Where each rotor arm leaves a drone's body, a piece must hold the arm's 28 mm tube between two plates and close the gap in the body's side.

Take x outward from the body's centre along the tube's axis. The plates' inner faces are 19 mm above and below the axis, and their edge is at x = 185. Each has 3.4 mm holes at x = 167, y = ±13 and x = 180, y = ±14. The tube has a 3.4 mm hole in its +y side at x = 174. The side walls end 21 to 22 mm either side of the axis, and a foam strip squeezed to 2 to 3 mm must fit between. A second support holds the tube at x = 98. The rotor lifts 80 N at x = 650, which pushes this piece up with about 590 N. Spray must stay out. The yearly need is 480.

The block is milled from 6061: outline and bore in one set-up, then faced to length. It fills the 38 mm between the plates and is 38 mm wide, which leaves 2 to 3 mm a side for the foam. It runs from x = 161 to 185, so its 24 mm length takes in both rows of plate holes. Its top and bottom faces are bedded on the plates in non-setting sealant, as bare metal faces would let spray creep in.

The bore is 28.2 mm, with 0.2 mm of play for adhesive, and leaves 4.9 mm of wall at the thinnest places. An M3 thread through the +y wall takes a screw whose tip enters the tube's hole, so the arm can neither turn nor pull out if the bond fails.

Eight blind M3 threads, four in each face, are 7 mm deep. Their drilled ends stop about 1.7 mm from the bore, so the screws cannot touch the tube. The upward 590 N bears on the top plate over the block's whole face.

The model, in build123d:

```python
"""Root block. Its origin is the body's centre, on the tube's axis."""

from math import radians, tan
from build123d import *

UP = (Align.CENTER, Align.CENTER, Align.MIN)
CUT = Mode.SUBTRACT
SIDES = (1, -1)
PITCH = {3: 0.5, 4: 0.7, 5: 0.8, 6: 1}
LEAD_IN = 0.5
TUBE_PLAY = 0.2
BOX_H = 38
LOBE_R = 185
ROOT_L, ROOT_W = 24, 38
ROOT_HOLES = [(x, s * y) for x, y in ((167, 13), (180, 14)) for s in SIDES]
ROOT_THREAD, ROOT_PIN_X = 7, 174
TUBE_D = 28
TUBE_BORE = TUBE_D + TUBE_PLAY


def revolved(*points):
    """A solid turned about z from (radius, height) points."""
    with BuildPart() as solid:
        with BuildSketch(Plane.XZ):
            Polygon(*points, align=None)
        revolve(axis=Axis.Z)
    return solid.part


def socket(d, depth, lead=LEAD_IN):
    """The room of a flat-bottomed bore with a lead-in, from z = 0 down."""
    return revolved((0, 0), (d / 2 + lead, 0), (d / 2, -lead), (d / 2, -depth), (0, -depth))


def drill_depth(d, thread):
    return thread + 3 * PITCH[d]


def tapped(d, thread):
    """The room of a blind tapped hole, from z = 0 down."""
    core, deep = (d - PITCH[d]) / 2, drill_depth(d, thread)
    return revolved((0, 0), (d / 2, 0), (d / 2, -thread), (core, -thread), (core, -deep), (0, -deep - core / tan(radians(70))))


def facing(origin, way):
    """A place whose z points that way."""
    return Plane(origin=origin, z_dir=way).location


with BuildPart() as block:
    with BuildSketch(Plane.YZ.offset(LOBE_R)):
        RectangleRounded(ROOT_W, BOX_H, 1)
    extrude(amount=-ROOT_L)
    with Locations(facing((LOBE_R, 0, 0), (1, 0, 0)), facing((LOBE_R - ROOT_L, 0, 0), (-1, 0, 0))):
        add(socket(TUBE_BORE, ROOT_L / 2), mode=CUT)
    with Locations(*[facing((x, y, s * BOX_H / 2), (0, 0, s)) for x, y in ROOT_HOLES for s in SIDES]):
        add(tapped(3, ROOT_THREAD), mode=CUT)
    with Locations(facing((ROOT_PIN_X, 0, 0), (0, 1, 0))):  # the screw that pins the tube
        Cylinder(3 / 2, ROOT_W, align=UP, mode=CUT)

result = block.part
```
